A gantry robot stands on two steel posts, each welded upright on a foot plate. Hollow gussets stiffen the joint on all four sides of the post. This part is the gusset's side wall; two stand parallel in each gusset, and a bent strap will follow their free edge.

- Post: vertical flat faces, 203 or 305 mm wide.
- Foot plate: level, running 348 mm out from every face.
- A hand-held control hangs on one face from 1,100 mm above the plate.
- The post is 2.65 m tall, and its sway shows at the tool.
- Load: up to 8 kN m at the foot, from either direction.
- Indoors, painted.
- 960 a year, preferably all alike.

The post bends like a long cantilever, so I want the gusset tall: 938 mm, about a third of the post. At the plate it reaches 320 mm out, which leaves 28 mm for the strap and its weld. The top is 20 mm wide, so that the strap gets a short level leg to weld to the post.

On the 203 mm deep side of the post the middles of the gussets' base welds are 529 mm apart. Then 8 kN m gives 15.1 kN a gusset, or 7.6 kN a cheek, spread along the base weld: about 8 N/mm² in the wall. For that, 3 mm S235 is enough, because the strap closes the section and keeps the thin wall from buckling.

The outline is laser-cut, with a 4 mm radius at the upper outer corner to match the inside of the strap's bend. All four sides have the same room, so one blank serves every gusset and only the strap's width changes.

The inner lower corner is snipped 6 mm at 45 degrees. The fillet that welds the post to the foot plate fills about 4 mm there each way, and a square corner would ride on it, 2 mm off both faces or 4 mm off one. With the snip the cheek sits against both, and its own weld closes the gap.

CAD program (build123d, mm):

```python
"""Foot cheek, drawn lying flat: x runs out from the post's face, y up from the foot plate, z through the sheet."""

import math
from build123d import *

T3 = 3.04
FOOT_GUSSET = [(0, 938), (20, 938), (320, 0)]
SNIP = 6  # clears the fillet between post and foot plate, about 4 each way


def bend_radius(thick):
    return math.ceil(thick * 1.2)


def outline(points):
    """A sketch through (x, y) or (x, y, corner radius)."""
    area = sum(a[0] * b[1] - b[0] * a[1] for a, b in zip(points, [*points[1:], points[0]]))
    with BuildSketch() as sketch:
        Polygon(*[p[:2] for p in (points if area > 0 else points[::-1])], align=None)
        for x, y, radius in (p for p in points if len(p) == 3):
            fillet(sketch.vertices().sort_by_distance((x, y, 0))[0], radius)
    return sketch.sketch


line = FOOT_GUSSET

with BuildPart() as part:
    extrude(outline([(SNIP, 0), (0, SNIP), line[0], (*line[1], bend_radius(T3)), line[2]]), T3)

result = part.part
```
